A floor toy's two wheels sit in a turntable that swivels endlessly under the body. Heights are from the floor, on the swivel's axis.
- Axle: 2 mm, 30 mm long, centre at 9 mm. The wheels' inner faces lie 8.35 mm either side; a 12.4 mm gear sits between them.
- A 2 mm drive shaft comes down the axis. Its 6.2 mm pinion fills 12.5 to 16.1 mm.
- The gearbox above has a bush from 21.6 to 31.6 mm, narrowing from 6.1 to 5.9 mm. A washer, 12 mm outside, carries the body from 20 mm up.
- The floor plate's collar: 36.6 mm bore, 39 mm outside, top at 18.1 mm.
- A 35 mm cover closes it at 3.5 mm, on two screws 24 mm apart, in line square to the axle. Its screw pillars reach up to 6.4 mm, and two ribs under the axle, 7.6 mm either side, to 7.85 mm. Two opposite notches inside its edge, 70° round from the axle, take keys.
- A child's pull must never load the pinion.

The turntable is a drum, open below, with a neck on top. The neck starts at 6 mm diameter, tapers with the bush and has 0.08 mm of play all round. Some 9 mm of it is guided, which keeps the drum from rocking. The drive shaft runs through it in a 2.15 mm bore.

A flange of 38.8 mm lies over the collar with 0.6 mm to spare. The hub inside ends at 17.1 mm, 1 mm above the pinion. Pulled down, the drum therefore lands on the collar first, with 0.4 mm in hand. A pull of 90 N bends the 1.3 mm roof by 0.1 mm or more, and moulding tolerances take as much again. A hub down to 16.8 mm would have only 0.1 mm in hand and could still load the pinion.

Two ribs, 7.6 mm either side of the middle, carry the axle in slots open from below, so the axle drops in complete with wheels and gear. Two bosses take the cover's screws, and two keys inside the wall set its angle. Moulded ABS is stiff and cheap enough, and everything draws along the axis.

CAD program (build123d, mm):

```python
"""Carrier. A drum, open below, with the axle's bearings. When the toy is lifted it hangs on its flange before its hub meets the pinion."""

import math
from build123d import *

SIDES = (-1, 1)
RIB = 1.1
DRAFT, RIB_DRAFT = 1, 0.6
CORNER_R, ROOT_R = 0.7, 0.4  # inside corners between walls, and the roots of ribs
PILOT = 1.76
BOSS = 4.4
ARM_WALL = 1.4
CARRIER_R = 17.5
CARRIER_Z = 2.4
COVER_T = 1.1
CARRIER_TOP = 20
CARRIER_WALL = 1.3
NECK_D = 6
CARRIER_ROOF = CARRIER_TOP - CARRIER_WALL
FLANGE_R = 19.4
FLANGE_PLAY = 0.6
COVER_SCREWS, COVER_SEAT, COVER_KEYS = [(0, s * 12) for s in SIDES], 5, (70, 250)
SHAFT = 2
RUNNING = 2.15
WHEEL_D = 18
BEARING_X = 7.6
AXLE_Z = WHEEL_D / 2
PINION_W = 3.6
CASE_Z = 31.6
SHAFT_Z = 12.5


def tan(degrees):
    return math.tan(math.radians(degrees))


def box(x0, x1, y0, y1, r=0):
    return [(x0, y0, r), (x1, y0, r), (x1, y1, r), (x0, y1, r)]


def outline(points, inset=0):
    """A closed wire round the corners (x, y, radius), moved in by inset."""
    spots = [Vector(x, y) for x, y, _ in points]
    hand = math.copysign(1, sum(a.cross(b).Z for a, b in zip(spots, spots[1:] + spots[:1])))
    corners = []
    for k, spot in enumerate(spots):
        come, go = (spot - spots[k - 1]).normalized(), (spots[(k + 1) % len(spots)] - spot).normalized()
        turn = math.atan2(come.cross(go).Z, come.dot(go))
        if abs(turn) > 1e-6:
            inward = Vector(0, 0, hand).cross(come + go) / (1 + come.dot(go))
            radius = points[k][2] and max(points[k][2] - inset * hand * math.copysign(1, turn), 0.3)
            corners.append((spot + inward * inset, come, go, abs(turn), radius * math.tan(abs(turn) / 2)))
    ends = []
    for k, (spot, come, go, turn, reach) in enumerate(corners):
        for other in (corners[k - 1], corners[(k + 1) % len(corners)]):
            reach = reach and min(reach, 0.96 * (other[0] - spot).length * corners[k][4] / (corners[k][4] + other[4]))
        ends.append((spot - come * reach, spot + go * reach, come, reach))
    edges = []
    for (start, end, come, reach), following in zip(ends, ends[1:] + ends[:1]):
        edges += [Edge.make_tangent_arc(start, come, end)] if reach else []
        edges.append(Edge.make_line(end, following[0]))
    return Wire(edges)


def tapered(points, plane, start, end, draft=DRAFT, inset=0):
    """A prism on the outline that has its size at start and narrows toward end."""
    return Solid.make_loft([plane.offset(start) * outline(points, inset), plane.offset(end) * outline(points, inset + abs(end - start) * tan(draft))], ruled=True)


def turned(profile, plane=Plane.XY):
    """A solid of revolution about the plane's normal, from (radius, height) corners."""
    face = Face(Wire.make_polygon([(r, 0, h) for r, h in profile]))
    return Solid.revolve(face, 360, Axis.Z).transform_shape(plane.reverse_transform)


def cone(plane, diameter, start, end, draft=RIB_DRAFT):
    """A boss or core pin that has its diameter at start and narrows toward end."""
    return turned([(0, start), (diameter / 2, start), (diameter / 2 - abs(end - start) * tan(draft), end), (0, end)], plane)


def level(x=0, y=0):
    return Plane((x, y, 0))


def pilot(plane, mouth, depth):
    """A cored hole for a thread-forming screw, with its lead-in; a negative depth runs against the plane's normal."""
    way = math.copysign(1, depth)
    tip = PILOT / 2 - abs(depth) * tan(0.5)
    return turned([(0, mouth - way * 0.2), (PILOT / 2 + 0.4, mouth - way * 0.2), (PILOT / 2, mouth + way * 0.3), (tip, mouth + depth), (0, mouth + depth)], plane)


def neck_radius(z):
    return NECK_D / 2 - (z - CARRIER_TOP) * tan(RIB_DRAFT)


foot, roof, end = CARRIER_Z + COVER_T, CARRIER_ROOF, CASE_Z - 0.4
slope, inside = (roof - foot) * tan(RIB_DRAFT), CARRIER_R - CARRIER_WALL
# 0.4 more than the flange's play, for the roof's bending and moulding tolerances
hub = SHAFT_Z + PINION_W + FLANGE_PLAY + 0.4
with BuildPart() as drum:
    with BuildSketch(Plane.XZ) as wall:
        Polygon((CARRIER_R, foot), (CARRIER_R + slope, roof), (FLANGE_R, roof), (FLANGE_R - 0.02, CARRIER_TOP), (NECK_D / 2, CARRIER_TOP), (neck_radius(end), end - 0.4),
                (neck_radius(end) - 0.4, end), (RUNNING / 2 + 0.35, end), (RUNNING / 2 + 0.12, end - 0.3), (RUNNING / 2, roof), (RUNNING / 2 + 0.015, hub + 0.3),
                (RUNNING / 2 + 0.25, hub), (2.4, hub), (2.5, roof), (inside - slope, roof), (inside, foot), align=None)
        for x, radius in ((inside - slope, CORNER_R), (CARRIER_R + slope, ROOT_R), (2.5, ROOT_R)):
            fillet(wall.vertices().sort_by_distance((x, roof))[0], radius)
    revolve(axis=Axis.Z)
    # Two keys clock the cover
    add([tapered(box(inside - 1.6, inside + 0.4, -RIB / 2, RIB / 2), Plane.XY, foot + 0.2, roof, -RIB_DRAFT).rotate(Axis.Z, a) for a in COVER_KEYS])
    for sign in SIDES:
        add(tapered(box(sign * BEARING_X - 0.65, sign * BEARING_X + 0.65, -4.5, 4.5), Plane.XY, roof, AXLE_Z - SHAFT / 2 - 0.1, RIB_DRAFT))
    with BuildSketch(Plane.YZ), Locations((0, AXLE_Z - 2)):
        SlotCenterToCenter(4, RUNNING, rotation=90)
    extrude(amount=BEARING_X + 2, both=True, mode=Mode.SUBTRACT)
    add([cone(level(x, y), BOSS + 0.3, roof, COVER_SEAT + ARM_WALL) for x, y in COVER_SCREWS])
    add([pilot(level(x, y), COVER_SEAT + ARM_WALL, 11) for x, y in COVER_SCREWS], mode=Mode.SUBTRACT)

result = drum.part
```
